- Carries an encoder's code disc on the end of a motor shaft. Datum: the disc's rear face, z to the rear.
- Disc: polyester, 25.4 mm across, 0.18 mm thick, bore 8.04 mm. It runs in a 1.8 mm sensor slot and must be centred and square.
- Shaft end: 5.98 mm across, from a shoulder at z = -1.5 to z = 7. A flat 2.6 mm from the axis runs from z = 2.4 to the end.
- The sensor's body comes to 9.2 mm from the axis; a circuit board lies at z = 9.
- It goes on from the rear and is locked in place from the side. The housing's rim there stands up to z = 1.5.
- Speeds to 1,500 rpm; no load but its own inertia.
- 12,000 a year.

Any run-out of the disc shows up as a position error, so bore, spigot and disc seat are turned in one chucking, from 6061 aluminium. The 6 mm bore has 0.02 mm of play on the shaft, which allows about 0.01 mm of offset. The disc's 8.04 mm bore allows another 0.02 mm on the spigot, so the disc can stand up to 0.03 mm off centre.

The disc is bonded against a 12 mm face round an 8 mm spigot. The spigot is 1.5 mm long and lands on the shaft's shoulder, so the disc's height in the slot needs no setting on the bench.

Twelve millimetres outside leaves 3 mm of wall, enough for an M3x3 set screw that stays below the surface, and 3.2 mm to the sensor. The thread sits at z = 4.5: over the shaft's flat, and with its lower edge 1.5 mm above the housing's rim, so a key goes straight in. The body is 7 mm long and stops 2 mm short of the board.

The part in CadQuery (millimetres):

```python
"""Code wheel hub."""

import cadquery as cq

LEAD_IN = 0.3  # chamfer on the bore's ends, the spigot's tip and the body's rear edge
HUB_D, HUB_L, HUB_BORE, HUB_SPIGOT_D, HUB_SPIGOT_L = 12, 7, 6, 8, 1.5
SET_SCREW_AT = 4.5


def revolved(points):
    """A ring or shaft from its half section, as corners (diameter, z)."""
    return (
        cq.Workplane("XZ")
        .polyline([(d / 2, z) for d, z in points])
        .close()
        .revolve(360, (0, 0, 0), (0, 1, 0))
    )


c, tip = LEAD_IN, -HUB_SPIGOT_L
hub = revolved([(HUB_BORE, tip + c), (HUB_BORE + 2 * c, tip), (HUB_SPIGOT_D - 2 * c, tip), (HUB_SPIGOT_D, tip + c), (HUB_SPIGOT_D, 0), (HUB_D, 0),
                (HUB_D, HUB_L - c), (HUB_D - 2 * c, HUB_L), (HUB_BORE + 2 * c, HUB_L), (HUB_BORE, HUB_L - c)])
hub = hub.cut(cq.Workplane("YZ").center(0, SET_SCREW_AT).circle(3 / 2).extrude(HUB_D))

result = hub
```
